One half of a toy robot's upper arm. It swivels in the shoulder and forms one cheek of the elbow. One in each arm, 200,000 a year.

Datum: elbow axis in the joint plane; x back, y up the arm, z to this half's outside, in mm.

- Other half: Ø6.8 tube ending at z 0, with a Ø4.36 socket 1.2 deep, a Ø2.6 hole and a head seat at z −2.7.
- Elbow tongue: eye Ø13.6, bore Ø7.1, near face at z 2.97, pressed away from this half by a ring of Ø7 bore and 1.5 cord, squeezed by about a fifth. Its stop lug, 8.6 long, lies behind x 0 when the arm is straight; stop it there.
- Shoulder: wall from y 17.8, 1.3 thick, hole Ø9; another 1.5 ring inside it. Two ribs behind the plane x 0 end on it, 6.35 to either side of the arm's axis; allow ±30° of swivel.
- The elbow must hold 12 mN m, however hard the halves are fastened.

If the screw squeezed the tongue, its tightness would set the friction. So this half has a Ø6.8 tube that butts against the other half's, and together they are the elbow's pivot. The ring's seat lies at z 4.14, which leaves 1.17 mm for the 1.5 mm cord. The cheek around it stays 0.3 mm clear of the tongue.

A Ø4.2 spigot, 1 mm long, centres the halves. The pilot hole is Ø1.85 and ends at z 6.4. A Ø2.3 × 8 screw reaches z 5.3.

A shelf above the eye, ending just in front of x 0, stops the tongue's lug when the arm is straight.

At the top, half a journal of Ø8.9 passes through the shoulder's wall to a Ø12 flange that squeezes the second ring. This half's share of the stop lug spans 60° from the joint plane, which leaves the 30° of swivel. ABS, moulded hollow.

CAD program (CadQuery, mm):

```python
"""Upper arm boss half."""

import math
import cadquery as cq

WALL = 1.3
CORE = 0.6
PILOT = 1.85
SPIGOT = 4.2
SPIGOT_LONG = 1.2
TUBE = 6.8
UPPER_ARM = 35
SWIVEL_TURN = 30
STUB_THICK = 2.6
RING_GAP = 1.14
FLANGE_AT = WALL + RING_GAP
STUB_R = 4.5
STUB_FLANGE = 6
STUB_LUG = 7.8


def slope(degrees):
    return math.tan(math.radians(degrees))


def polar(radius, degrees):
    return radius * math.cos(math.radians(degrees)), radius * math.sin(math.radians(degrees))


def pad(x0, x1, y0, y1, z0, z1, draft):
    """A rectangular rib, pad or pocket."""
    long, wide, high = x1 - x0, y1 - y0, z1 - z0
    inset = 2 * high * slope(draft)
    return (
        cq.Workplane("XY", origin=((x0 + x1) / 2, (y0 + y1) / 2, z0))
        .rect(long, wide)
        .workplane(offset=high)
        .rect(long - inset, wide - inset)
        .loft(ruled=True)
    )


def post(d, z0, z1, draft):
    """A boss, pin or hole that is d across at z0, and narrows toward z1 by the draft."""
    high = z1 - z0
    return cq.Solid.makeCone(d / 2, d / 2 - high * slope(draft), high, cq.Vector(0, 0, z0), cq.Vector(0, 0, 1))


def barrel(profile):
    """A shape turned about the arm's axis, from (distance along its axis, radius) points."""
    points = [(profile[0][0], 0), *((s, -r) for s, r in profile), (profile[-1][0], 0)]
    return cq.Workplane("YZ").polyline(points).close().revolve(360, (0, 0), (1, 0))


ARM_TOP = -17.2
ARM_R = 8.5
CHEEK_R = 7.3
CHEEK_HIGH = 7.8
TONGUE_R = 6.8
TONGUE_HALF = 3
FORK_TOP = 8
ARM_FLANK = [(FORK_TOP - 2, ARM_R - 0.2), (FORK_TOP + 2, ARM_R)]  # height above the elbow and radius, where the arm narrows to its fork
FORK = TONGUE_HALF + 0.3  # this cheek stays clear of the tongue

top = UPPER_ARM + ARM_TOP
flange = top + FLANGE_AT

arm = barrel([
    (0, CHEEK_R - 0.6),
    *ARM_FLANK,
    (top - 0.4, ARM_R),
    (top - 0.08, STUB_R + 1.3),
    (top - 0.03, STUB_R - 0.06),
    (flange, STUB_R - 0.06),
    (flange + 0.12, STUB_FLANGE),
    (flange + STUB_THICK - 0.16, STUB_FLANGE),
    (flange + STUB_THICK, 1),
])

cheek = (
    cq.Workplane("XZ")
    .polyline([(0, 0), (CHEEK_R + 0.1, 0), (CHEEK_R - 0.1, CHEEK_HIGH - 0.9), (CHEEK_R - 1, CHEEK_HIGH), (0, CHEEK_HIGH)])
    .close()
    .revolve(360, (0, 0), (0, 1))
)

# A wide lug on the flange. Its flat, radial ends meet the stop ribs, so that it is squeezed and not bent.
lug_half = 90 - SWIVEL_TURN - 0.3
wedge = (
    cq.Workplane("XZ")
    .polyline([(0, 0), *(polar(40, 180 + k * lug_half) for k in (-1, 0, 1))])
    .close()
    .extrude(-40)
)
lug = barrel([
    (flange + 0.13, STUB_LUG - 3.5),
    (flange + 0.26, STUB_LUG),
    (flange + STUB_THICK - 0.31, STUB_LUG),
    (flange + STUB_THICK - 0.18, STUB_LUG - 3.5),
]).intersect(wedge)

# The hollow of the upper arm half, and the fork at its lower end
room_top = top - 0.2 - WALL
room = (
    barrel([
        (4, ARM_R - WALL - 1),
        (FORK_TOP, ARM_R - WALL),
        (room_top - 0.3, ARM_R - WALL),
        (room_top, STUB_R - WALL),
        (room_top + 8, STUB_R - WALL),
    ])
    .union(pad(-12, 12, -12, FORK_TOP, -1, FORK, 1))
    .union(post(2 * (CHEEK_R - WALL), 1, CHEEK_HIGH - WALL, 2))
    .cut(pad(-ARM_R - 1, -0.12, TONGUE_R + 0.4, FORK_TOP + 1.2, -2, 12, -CORE))  # with the shelf that stops the straight arm
)

below = cq.Workplane("XY").box(100, 100, 50, centered=(True, True, False)).translate((0, 0, -50))
spigot = cq.Workplane("XY", origin=(0, 0, 0.2 - SPIGOT_LONG)).circle(SPIGOT / 2).extrude(0.8 + SPIGOT_LONG)

result = (
    arm.union(cheek)
    .union(lug)
    .cut(below)
    .cut(room)
    .union(post(TUBE, 0, CHEEK_HIGH - 1, -CORE))
    .union(spigot)
    .union(post(2 * (CHEEK_R - WALL) + 0.3, TONGUE_HALF + RING_GAP, CHEEK_HIGH - 1, -CORE))  # seats the ring
    .cut(post(PILOT, -2, CHEEK_HIGH - 1.4, CORE))
)
```
